Behind the engine hood of a tow tractor, a battery stands in a tray 783 mm long and 405 mm wide, and this part forms the front, top and rear of the tray's hinged lid. Heights count from the deck, and lengths from a point 315 mm behind the tray's front and midway across it. The tray's rim is 118 mm high; the hood's top, to be met flush, is 355 mm. Cables rise to 325 mm between −260 and 60 mm. In the top go a recessed pull, 100 × 50 mm, at 60 mm back and 150 mm right, with rivets 60 mm ahead of and behind its middle, and a 22 mm latch at 95 and 100 mm. Flat cheeks close the sides. The driver looks back over it, eyes 1,850 mm ahead of the datum and 440 mm above the hood's top. It stands in the rain; 20 a year.

The lid must shed rain, clear the cables and stay out of the driver's view. One strip of 2 mm DC01, 405 mm wide, covers front, top and rear with three folds, so no seam faces the sky.

The top runs level with the hood to 150 mm behind the datum, which covers the cables and leaves a flat field for pull and latch. From there it falls at 27 degrees to 190 mm high at the tail. The driver's line of sight over that edge falls at only 440 in 2,000, about 12 degrees, so the tail never blocks it. A square tail would hide more of the ground behind the tractor.

The opening for the pull, its two 4.1 mm rivet holes and the latch's 22.5 mm hole are cut in the flat blank. Edges are broken for the hands that lift the lid. The cheeks are welded in from inside, and paint follows.

The part in CadQuery (millimetres):

```python
"""Right lid wrap."""

import cadquery as cq

DECK_Z = 845
SWITCH_HOLE = 22.5
RIVET_HOLE = 4.1
CROWN_Z = 1200
SHEET_R = 3
PULL = (100, 50)
POD_X, POD_W, POD_SEAM, POD_T = (-315, 468), 405, 118, 2
LID_LINE = ((POD_X[0], POD_SEAM), (POD_X[0], CROWN_Z - DECK_Z), (150, CROWN_Z - DECK_Z), (POD_X[1], 190), (POD_X[1], POD_SEAM))
PULL_AT = (60, 150)
LID_LATCH_X = 95
KEEPER_Y = 100

PULL_RIVETS = [(PULL_AT[0] + s * (PULL[0] / 2 + 10), PULL_AT[1]) for s in (-1, 1)]

wrap = (
    cq.Workplane("XZ")
    .polyline(LID_LINE)
    .close()
    .extrude(POD_W / 2, both=True)
    .edges("|Y and (not <Z)")
    .fillet(SHEET_R + POD_T)
    .faces("|Y or <Z")
    .shell(-POD_T)
)

crown = cq.Workplane("XY", origin=(0, 0, CROWN_Z - DECK_Z))
pull = crown.center(*PULL_AT).rect(*PULL).extrude(-POD_T).edges("|Z").fillet(8)
rivets = crown.pushPoints(PULL_RIVETS).circle(RIVET_HOLE / 2).extrude(-POD_T)
latch = crown.center(LID_LATCH_X, KEEPER_Y).circle(SWITCH_HOLE / 2).extrude(-POD_T)

result = wrap.cut(pull).cut(rivets).cut(latch)
```
